Two links side by side pull the tilting wrist of a glass lifter. Each joins a pin on the wrist to a pin on a rocker, 390.8 mm away. Both pins are 25 mm and turn in bronze bushes, 30 outside and 15 long, that sit in the link. Across the machine each link has 17 mm of room, between a cylinder eye and a fork plate.

Take 20 kN of pull per link, with the pane fully leaned back. With the wrist turned right down, a 50 mm boss lies beside the link: its axis is 96 mm along from the wrist pin and 72 mm off the line between the pins. Leave at least 25 mm of air there, so that it can't trap a finger. Outdoor use; 300 a year.

A straight bar wide enough for the bushes would pass the boss with 72 - 25 - 30 = 17 mm, which is too little. So the link is bowed away from it, by 82 mm at mid-length, and the gap becomes about 63 mm. That is more than the finger gap asks.

The bow has to be paid for in bending: 20 kN x 82 mm = 1.64 kN m. A strip 60 mm wide and 15.9 thick sees 172 MPa from that and 21 from the pull, 193 together, so I take S355 for its margin. The thickness also fills the 17 mm of room and leaves about 1 mm in all.

Laser cutting makes the curve as cheaply as a straight edge. The two 30 mm seats are then bored, because a pressed bush needs a true hole. Bush pressure is 20,000 / (25 x 15) = 53 MPa.

The part in FreeCAD (millimetres):

```python
"""Tilt link."""

import math

import FreeCAD as App
import Part
from FreeCAD import Vector

T16 = 15.88
BUSH = 30
HEEL = (1350, 1320)
BOOM_DIP = 10
ROCKER_TOP = (-1414, 399)
NOSE_TIP = (-1718, 78)
LINK_W = 60
LINK_BOW = 82
PANE_LEAN, LINK_PIN = 4, (-39, 90)
BOOM = App.Placement(Vector(0, *HEEL), App.Rotation(Vector(1, 0, 0), BOOM_DIP))
WRIST = BOOM * App.Placement(
    Vector(0, *NOSE_TIP), App.Rotation(Vector(1, 0, 0), -BOOM_DIP - PANE_LEAN)
)


def side_view(frame, y, z):
    point = frame.multVec(Vector(0, y, z))
    return point.y, point.z


LINK_LOW = side_view(BOOM.inverse() * WRIST, *LINK_PIN)
LINK_LONG = math.dist(LINK_LOW, ROCKER_TOP)


def far_end(point):
    return Vector(point.x, LINK_LONG - point.y, 0)


def holes(shape, d, *centres):
    return shape.cut([Part.makeCylinder(d / 2, T16, Vector(x, y, 0)) for x, y in centres])


# Radius and centre of the bowed centreline through both pins
bow_radius = ((LINK_LONG / 2) ** 2 + LINK_BOW**2) / (2 * LINK_BOW)
bow_centre = Vector(bow_radius - LINK_BOW, LINK_LONG / 2, 0)

# Round end about the pin at the origin
outer = bow_centre * (-LINK_W / 2 / bow_radius)
inner = outer * -1
tip = Vector(-outer.y, outer.x, 0)

outer_mid = Vector(-LINK_BOW - LINK_W / 2, LINK_LONG / 2, 0)
inner_mid = Vector(-LINK_BOW + LINK_W / 2, LINK_LONG / 2, 0)

outline = Part.Wire([
    Part.Arc(outer, outer_mid, far_end(outer)).toShape(),
    Part.Arc(far_end(outer), far_end(tip), far_end(inner)).toShape(),
    Part.Arc(far_end(inner), inner_mid, inner).toShape(),
    Part.Arc(inner, tip, outer).toShape(),
])
piece = Part.Face(outline).extrude(Vector(0, 0, T16))
piece = holes(piece, BUSH, (0, 0), (0, LINK_LONG))

result = piece
Part.show(result)
```
